We need the rear wall of a driverless stacker's body, 30 a year, for indoor use. Datum: floor level, vehicle centreline, wall's outer face.

It stands on a floor plate at z 43, between side plates with inner faces at x ±912. The deck's underside is at z 1,148; its edges bevel down at 45° from x ±865. Three M5 deck screws come down at x −700, 200 and 700, 32 inside the outer face.

Two mast cross tubes lie on the outside at z 180–300 and 900–1,020, and end at x ±830 against the leg plates. The upper is pulled rearward with 19 kN, the lower pushed forward; the leg plates share this.

Passing through: a hose at (0, 106) and cable bundles at (±514, 700), all needing 60 mm; leads at (±250, 620) and (±875, 600), needing 30; a 22 mm stop button at (−680, 1,080). A control panel needs an M5 fixing at (655, 1,055).

Door-lock cams, 20 wide and reaching 58 from an axis 50 inside the outer face at z 997, swing up into the wall at x ±886–894.

This wall ties floor, sides and cross tubes together, so I make it one 5 mm S235 sheet, laser cut and welded in. Every opening comes from the same cut, which costs nothing extra at 30 a year.

The top is folded forward into a flange 1,720 wide. It ends 51 inside the outer face, carries the deck at z 1,148 and takes its three M5 threads. It also stiffens the free upper edge. The top corners are cut at 45° to stay under the deck's bevels.

Hose and cable openings are 60 and 30, round, so standard grommets fit. The stop button gets 22.5.

Each lock cam turns into a slot 12.6 wide, from z 949 to 1,010. That leaves 13 above the lock axis for a cam 10 to each side of its middle, and 48 below for the swing. The slot's edge is still 17.7 from the side plate.

The model, in CadQuery:

```python
"""Rear bulkhead."""

import math
import cadquery as cq

SIDES = (1, -1)  # right, left
CLEAR, HALF, TOP = 35, 920, 1150
BEVEL = 55
SKIN = 2
LOCK = (1160, 997)
SIDE_T, FLOOR_T, BULK_T, BULK_R = 8, 8, 5, 6
FLOOR_Z, INNER = CLEAR + FLOOR_T, HALF - SIDE_T
BULK_FRONT = 735
BODY_END = 1210
LEG_IN = 830
LOAD_X = (HALF + LEG_IN) / 2
DECK_FIXES = [(x, y) for x in (-700, 200, 700) for y in (BULK_FRONT + 32, BODY_END - 32)]
POST_X = 559
POST_Y = 1290
POST_W = 90
POST_MID = (POST_X - POST_W / 2, POST_Y + POST_W / 2)
POST_LEAD_Z = 700
SEAT_T = 15
FOOT_GAP = 8
PORT_UP = 40
SEAT_TOP = FLOOR_Z + SEAT_T
RAM_Z = SEAT_TOP + FOOT_GAP
WIRE_AT = (-250, 1440)
PANEL_X = 690
PANEL_STAY = (PANEL_X - 35, 1055)
SMALL_WAY = 30
MAIN_WAY = 60
REAR_WAYS = [((0, RAM_Z + PORT_UP), MAIN_WAY), *[((s * x, z), d) for x, z, d in ((POST_MID[0], POST_LEAD_Z, MAIN_WAY), (LOAD_X, 600, SMALL_WAY), (-WIRE_AT[0], 620, SMALL_WAY)) for s in SIDES]]
REAR_STOP = (-680, 1080)


def bulkhead():
    """The wall of a bulkhead, its outside at y = 0, with the top flange that carries the deck turned forward."""
    top, half = TOP - SKIN - BULK_T - BULK_R, HALF - BEVEL - 5
    right = [(INNER, FLOOR_Z), (INNER, top - (INNER - half)), (half, top)]
    wall = (
        cq.Workplane("XZ")
        .polyline(right + [(-x, z) for x, z in reversed(right)])
        .close()
        .extrude(BULK_T)
    )

    outer = BULK_R + BULK_T
    c = math.sqrt(0.5)
    flange = (
        cq.Workplane("YZ")
        .moveTo(0, top)
        .threePointArc((-outer + outer * c, top + outer * c), (-outer, top + outer))
        .lineTo(-outer - 40, top + outer)
        .lineTo(-outer - 40, top + BULK_R)
        .lineTo(-outer, top + BULK_R)
        .threePointArc((-outer + BULK_R * c, top + BULK_R * c), (-BULK_T, top))
        .close()
        .extrude(half, both=True)
    )
    fixes = (
        cq.Workplane("XY", origin=(0, 0, TOP - SKIN))
        .pushPoints([(x, -32) for x in sorted({x for x, _ in DECK_FIXES})])
        .circle(5 / 2)
        .extrude(-BULK_T)
    )
    return wall.union(flange.cut(fixes))


result = bulkhead()
for spot, d in [*REAR_WAYS, (REAR_STOP, 22.5), (PANEL_STAY, 5)]:
    result = result.cut(cq.Workplane("XZ").moveTo(*spot).circle(d / 2).extrude(BULK_T))

# the door locks' cams turn into these slots
slots = (
    cq.Workplane("XZ")
    .pushPoints([(s * (HALF - 32), LOCK[1] + (13 - 48) / 2) for s in SIDES])
    .rect(2 * 6.3, 48 + 13)
    .extrude(BULK_T)
)
result = result.cut(slots)
```
